This part joins a robot's lifting plate to a fixed 25 mm guide post, and ends the lift's travel both ways. Heights are from the plate's top face with the lift down.

- The plate is 15 mm thick, with a 42 mm bore and four M6 threads evenly round it on a 54 mm circle.
- Two bushes, 25 × 28 × 20 mm, run on the post.
- A chassis boss lies at −97 mm. A 32 mm cap on the post, its edges chamfered by 0.5 mm, has its underside at +22 mm. The stroke is 55 mm, with hard stops 2 mm beyond each end.
- At one of the robot's two posts, two fixed inductive sensors of 2 mm range face the part, 22 mm from the post's axis, at −90 and −35 mm. They must switch at the stroke's two ends.
- Loads: 3.7 kN sideways, 12 kN at a stop.
- 1,200 a year.

One turned C45 piece can be bearing housing, both stops and sensor target.

The foot ends at −95 mm, so it lands on the boss after 2 mm of overrun. Inside, the 28 mm bore opens to 34 mm at −35 mm. That shoulder meets the cap 2 mm above full stroke; its ring from 28 to 31 mm takes 12 kN at 86 MPa.

The body is 41.95 mm across, to fit the plate's bore, and passes the sensors at 1 mm. Its lowest 5 mm are reduced to 36 mm, which puts the surface 4 mm away and out of range. The step stands at −90 mm, so it reaches one sensor at each end of the stroke.

The bushes sit near the two ends of the 60 mm bore, 38 mm apart between centres, to resist tilting. A 66 × 8 mm flange with four 6.6 mm holes rests on the plate.

The model, in build123d:

```python
"""Guide sleeve. Its foot is z = 0, and the plate's top face z = 95.
TALL_Z (the boss), GUIDE_Z (the foot) and CARRIER_Z (the plate's underside) are heights over the floor, with the lift down."""

import math
from build123d import *

TALL_Z = 100
OVERRUN = 2  # from each end of the stroke to its hard stop
GUIDE_L = 60
GUIDE_BODY_D, GUIDE_FLANGE_D, GUIDE_FLANGE_T, GUIDE_PCD, GUIDE_BUSH, GUIDE_NOSE = 42, 66, 8, 54, (28, 20), (36, 5)
GUIDE_Z = TALL_Z + OVERRUN
CAP_D = 32
CARRIER_Z = 182
CARRIER_T = 15
CARRIER_TOP = CARRIER_Z + CARRIER_T


def polar(r, angle, about=(0, 0)):
    return (about[0] + r * math.cos(math.radians(angle)), about[1] + r * math.sin(math.radians(angle)))


def circle_of(d, count, start=0, about=(0, 0)):
    return [polar(d / 2, start + 360 * k / count, about) for k in range(count)]


CLEAR = {3: 3.4, 4: 4.5, 5: 5.5, 6: 6.6, 8: 9, 10: 11}  # ISO 273
LOW = (Align.CENTER, Align.CENTER, Align.MIN)
CUT = Mode.SUBTRACT


def rounds(d, z0, z1, at=((0, 0),), mode=Mode.ADD, on=Location()):
    """Cylinders along z."""
    with Locations(*[on * Pos(x, y, min(z0, z1)) for x, y in at]):
        Cylinder(d / 2, abs(z1 - z0), align=LOW, mode=mode)


def holes(d, z0, z1, at=((0, 0),), on=Location()):
    rounds(d, z0, z1, at, CUT, on)


def turned(section):
    """A solid of revolution about z through (diameter, z)."""
    with BuildPart() as part:
        with BuildSketch(Plane.XZ):
            with BuildLine():
                Polyline([(d / 2, z) for d, z in section], close=True)
            make_face()
        revolve(axis=Axis.Z)
    return part.part


def lathe_piece(outside, inside=None):
    return turned(outside + (inside[::-1] if inside else [(0, outside[-1][1]), (0, outside[0][1])]))


GUIDE_BODY_L = CARRIER_TOP - GUIDE_Z
GUIDE_SLEEVE = ([(GUIDE_NOSE[0] - 1, 0), (GUIDE_NOSE[0], 0.5), GUIDE_NOSE, (GUIDE_BODY_D - 1.05, GUIDE_NOSE[1]), (GUIDE_BODY_D - 0.05, GUIDE_NOSE[1] + 0.5),
                 (GUIDE_BODY_D - 0.05, GUIDE_BODY_L), (GUIDE_FLANGE_D, GUIDE_BODY_L), (GUIDE_FLANGE_D, GUIDE_BODY_L + GUIDE_FLANGE_T - 0.5), (GUIDE_FLANGE_D - 1, GUIDE_BODY_L + GUIDE_FLANGE_T)],
                [(GUIDE_BUSH[0] + 1, 0), (GUIDE_BUSH[0], 0.5), (GUIDE_BUSH[0], GUIDE_L), (CAP_D + 2, GUIDE_L), (CAP_D + 2, GUIDE_BODY_L + GUIDE_FLANGE_T - 0.5),
                 (CAP_D + 3, GUIDE_BODY_L + GUIDE_FLANGE_T)])
GUIDE_HOLES = circle_of(GUIDE_PCD, 4, 45)

with BuildPart() as sleeve:
    add(lathe_piece(*GUIDE_SLEEVE))
    holes(CLEAR[6], GUIDE_BODY_L, GUIDE_BODY_L + GUIDE_FLANGE_T, GUIDE_HOLES)

result = sleeve.part
```
